A brush head straddles the 700 mm wide frame of a cleaning robot on two brackets that stand 702 mm apart. Something must fill the gap at each end, or the bolts would bend the brackets inward.

- Gap: 1 mm nominal, varying with welding and paint.
- Frame end: flat, 30 mm deep, with its top at z 110 above the glass and its upper corners rounded from z 106. The bracket covers it from z 44 upward.
- Two M8 bolts cross the gap on the middle of that depth, at z 58 and z 86.
- It goes in from above after the bolts are in place, and must not fall out while they are loose.
- It carries the full clamping force, in the wet, between aluminium and coated steel.
- Two per robot, 600 a year.

The bolts are already there, so a plate with two round holes could not go in. I cut one 9 mm slot, open at the bottom, that drops over both bolts. Its closed end stops on the upper one, and the shim hangs there until the bolts are tightened.

The outline is 30 × 62 mm, from z 44 to 106. It covers the overlap of bracket and frame except the top 4 mm, where the frame's corners are rounded, so the clamp force spreads and the bracket cannot tip on an edge.

The sheet is 1 mm stainless steel. It does not rust, and it doesn't creep under the bolts as a plastic shim would. The same laser outline in 0.5 or 1.5 mm sheet serves frames that come out wide or narrow. Tumbling takes off the burr, which would otherwise add to the thickness.

CAD program (build123d, mm):

```python
"""Bracket shim. y is the robot's z; it is dropped over the bolts and hangs on the upper one."""

from build123d import *

TUBE_W = 30
TUBE_H = 90
TUBE_R = 4
FRAME_Z = 65
DECK_Z = FRAME_Z + TUBE_H / 2
SHIM_T = 1
CLEAR = {3: 3.4, 4: 4.5, 5: 5.5, 6: 6.6, 8: 9}
BRACKET_Z, BRACKET_BOLT_Z = (44, 112), (58, 86)

low, high = BRACKET_Z[0], DECK_Z - TUBE_R
with BuildPart() as part:
    with BuildSketch():
        with Locations((0, (low + high) / 2)):
            RectangleRounded(TUBE_W, high - low, 2)
        with Locations((0, (low + BRACKET_BOLT_Z[1]) / 2)):
            SlotCenterToCenter(BRACKET_BOLT_Z[1] - low, CLEAR[8], rotation=90, mode=Mode.SUBTRACT)
    extrude(amount=SHIM_T)

result = part.part
```
